When an inversion table returns upright, its bed comes to rest on this stop, which sits on a 38 mm round steel crossbar. From the crossbar's axis, the underside of the bed's 30 mm square steel boom must come to rest 31 mm away, crossing the bar at right angles and sloping 48° from horizontal. The bar is a tube with a 1.5 mm wall, and a 3.8 mm pilot hole in it faces the boom squarely. The boom presses with up to 1.6 kN as the user steps on, and lands there after every use; it must land quietly, its paint must survive, and the stop must not roll round the bar. We need 20,000 a year for dry indoor use.

The stop has 12 mm between the bar's crown and the boom in which to soften the landing. Natural rubber of 70 Shore A, compression moulded, suits repeated knocks and will not chip paint.

It is a round block, 36 mm across at the base, with 5° of taper for release and a 3 mm rounded rim. Its underside is a saddle of the bar's own 38 mm diameter that reaches 4 mm down past the crown, which locates it and spreads the load.

The boom's flat covers roughly 400 mm² of the top face, so 1.6 kN gives about 4 MPa.

One tapping screw through a 5 mm hole holds the block and stops it turning round the bar. The screw's head sits in a 12 mm counterbore on 3 mm of rubber. A 4 mm high head then lies 5 mm below the top face, so the rubber can compress that far before the boom meets steel.

That room is why the rubber must be hard. At 70 Shore A its modulus E is about 5.5 MPa. Taken as a free column squeezed to a fraction λ of its height, 4 MPa = E/3 × (1/λ² − λ) gives λ = 0.60, so the 12 mm loses about 4.8 mm. The load spreads below the top face, so the true figure is lower. At 50 Shore A, with 2.5 MPa, the same sum gives nearly 7 mm, and the boom would strike the screw. The margin is small, so press a first moulding to 1.6 kN and check that the boom stays clear of the head.

The part in CadQuery (millimetres):

```python
"""Bumper. Its saddle sits on the crossbar, whose axis is y."""

import cadquery as cq

PIVOT_H, REAR_LEAN, FRONT_LEAN = 1062, 32, 36
LEG_D = 40
LOCK_AT = 211
BRACKET_T = 3
WEB_X = LEG_D / 2 + BRACKET_T
CROSSBAR_D = 38
CROSSBAR_AT = 483
BUMPER_D, BUMPER_BORE, BUMPER_SEAT, BUMPER_SKIRT = 36, 12, 3, 4
BUMPER_HOLE = 5
REST_ANGLE, BOOM_DEPTH = 48, 201
BOOM = (30, 30, 3, 4)
BOOM_W = BOOM[0]
REAR = cq.Location((0, 0, PIVOT_H), (0, 1, 0), REAR_LEAN)
FRONT = REAR * cq.Location((WEB_X, 0, -LOCK_AT), (0, 1, 0), -REAR_LEAN - FRONT_LEAN)
BED = cq.Location((0, 0, PIVOT_H), (0, 1, 0), REST_ANGLE)
SPINE = BED * cq.Location((0, 0, -BOOM_DEPTH))
CROSSBAR = FRONT * cq.Location((0, 0, -CROSSBAR_AT))
BUMPER_H = -(SPINE.inverse * CROSSBAR).toTuple()[0][2] - BOOM_W / 2  # above the crossbar's axis

bumper = (
    cq.Workplane("XY")
    .workplane(offset=CROSSBAR_D / 2 - BUMPER_SKIRT)
    .circle(BUMPER_D / 2)
    .extrude(BUMPER_H - CROSSBAR_D / 2 + BUMPER_SKIRT, taper=5)
    .faces(">Z")
    .edges()
    .fillet(3)
    .cut(cq.Workplane("XZ").circle(CROSSBAR_D / 2).extrude(50, both=True))
    .faces(">Z")
    .workplane(origin=(0, 0, BUMPER_H))
    .cboreHole(BUMPER_HOLE, BUMPER_BORE, BUMPER_H - CROSSBAR_D / 2 - BUMPER_SEAT)
)

result = bumper
```
